Road water and grit reach the front of the centre bearing on a car's propeller shaft, and this part turns with the shaft at up to 6,000 rpm to keep them off. From the bearing's front face, the shaft has a ground seat of 30.014 mm diameter for the next 4 mm and a rubber boot begins at 5 mm; the fixed housing round the bearing has a 49 mm opening, and its front face stands at 1.5 mm. The part must stay on by itself and never touch the housing, which is pressed onto the bearing and can move a little with it on its rubber mounting. We need 50,000 a year.

There are only 5 mm between bearing and boot, and the part has to cover a 49 mm opening without touching it. I use a flat disc with a short collar, drawn in one piece from 1 mm DC01 steel and blackened.

The rim is 53 mm across, so it overlaps the opening by 2 mm all round. It stands 2.1 mm in front of the housing and flings water outward as it turns. The whole part is 4.5 mm long and fits the space with 0.1 mm left at the bearing.

The collar's bore is 29.914 mm, 0.1 mm tight on the seat. That stretches the soft steel by 0.3%, past its yield, so the grip changes little with the bore's tolerance. No clip or groove is needed. The bend between rim and collar has a 1 mm inside radius, equal to the sheet.

CAD program (FreeCAD, mm):

```python
"""Dust shield. z = 0 is the rim's front face, 4.6 mm in front of the bearing; z runs back towards the bearing."""

import math

import FreeCAD as App
import Part
from FreeCAD import Vector

BEARING_BORE = 30
SEAT_GRIP = 0.014
SHIELD_D = 53
SHIELD_T = 1
SHIELD_L = 4.5
SHIELD_BEND = 1
SHIELD_GRIP = 0.1
DUST_SHIELD_BORE = BEARING_BORE + SEAT_GRIP - SHIELD_GRIP


def shield_section(bore):
    """A flat rim on z = 0, with a drawn collar."""
    r, rim, t = bore / 2, SHIELD_D / 2, SHIELD_T
    bend = SHIELD_BEND + t
    outer = bend * math.sqrt(0.5)
    inner = SHIELD_BEND * math.sqrt(0.5)

    p1 = Vector(r, 0, SHIELD_L)
    p2 = Vector(r, 0, bend)
    p3 = Vector(r + bend, 0, 0)
    p4 = Vector(rim, 0, 0)
    p5 = Vector(rim, 0, t)
    p6 = Vector(r + bend, 0, t)
    p7 = Vector(r + t, 0, bend)
    p8 = Vector(r + t, 0, SHIELD_L)
    outer_mid = Vector(r + bend - outer, 0, bend - outer)
    inner_mid = Vector(r + bend - inner, 0, bend - inner)

    edges = [
        Part.LineSegment(p1, p2).toShape(),
        Part.Arc(p2, outer_mid, p3).toShape(),
        Part.LineSegment(p3, p4).toShape(),
        Part.LineSegment(p4, p5).toShape(),
        Part.LineSegment(p5, p6).toShape(),
        Part.Arc(p6, inner_mid, p7).toShape(),
        Part.LineSegment(p7, p8).toShape(),
        Part.LineSegment(p8, p1).toShape(),
    ]
    return Part.Face(Part.Wire(edges))


bore = DUST_SHIELD_BORE

shield = shield_section(bore).revolve(Vector(0, 0, 0), Vector(0, 0, 1), 360)

result = shield
Part.show(result)
```
